- Anchors the swing bolt that holds a vacuum lock's door shut until the lock is pumped down.
- Sits on the rim of the door flange, a stainless steel ring 254 mm across and 20 mm thick. Positions are from the lock's axis and the flange's sealing face; the door shuts against that face.
- The bolt is M8, with an eye 16 mm across and 8 mm thick, on an upright 6 mm pin. The pin's axis is 146 mm from the lock's axis, level with it, and 11 mm behind the sealing face.
- The bolt swings 188°, from pointing forward, outward and round to the rear.
- Load: a hand knob tightened to 2 N m pulls the bolt forward with 2 / (0.2 × 0.008) = 1,250 N.
- Outside the vacuum, but baked and cleaned with the lock.
- Four a year.

The bolt needs a fork that is open at the front, outside and rear. The block is therefore milled from plate with an 8.2 mm slot right through it, which guides the 8 mm eye. The slot ends 12 mm inward of the pin, so the eye clears it by 4 mm. The pin's hole is reamed to 5.98 mm and grips the 6 mm pin, while the bolt's eye turns on it.

One side is hollowed to the flange's 127 mm radius, so it lies close for welding. It is 304L, which welds to the stainless flange and is electropolished with it. The block is 18 mm thick, flush with the flange's back and 2 mm behind the sealing face, so neither block nor weld can hold the door off its seal.

The pull acts 19 mm out from the rim. On the 30 x 18 mm root that gives 1,250 × 19 × 6 / (30 × 18²) = 15 MPa.

CAD program (FreeCAD, mm):

```python
"""Latch block."""

import FreeCAD as App
import Part
from FreeCAD import Vector

DOOR_D = 254
DOOR_FLANGE_T = 20
LATCH_X = -146
LATCH_Y = 11
LATCH_PIN = 6


def slab(xs, ys, zs, r=0):
    """A block between two values on each axis, its edges along z rounded by r."""
    box = Part.makeBox(xs[1] - xs[0], ys[1] - ys[0], zs[1] - zs[0],
                       Vector(xs[0], ys[0], zs[0]))
    if r:
        upright = [e for e in box.Edges if e.BoundBox.ZLength > (zs[1] - zs[0]) / 2]
        box = box.makeFillet(r, upright)
    return box


block = slab((LATCH_X - 11, -120), (-15, 15), (-DOOR_FLANGE_T, -2))
door = Part.makeCylinder(DOOR_D / 2, DOOR_FLANGE_T, Vector(0, 0, -DOOR_FLANGE_T))
pocket = slab((LATCH_X - 20, LATCH_X + 12), (-4.1, 4.1), (-DOOR_FLANGE_T, 0), r=3.5)
pin_hole = Part.makeCylinder((LATCH_PIN - 0.02) / 2, 30,
                             Vector(LATCH_X, -15, -LATCH_Y), Vector(0, 1, 0))

result = block.cut(door).cut(pocket).cut(pin_hole).removeSplitter()
Part.show(result)
```
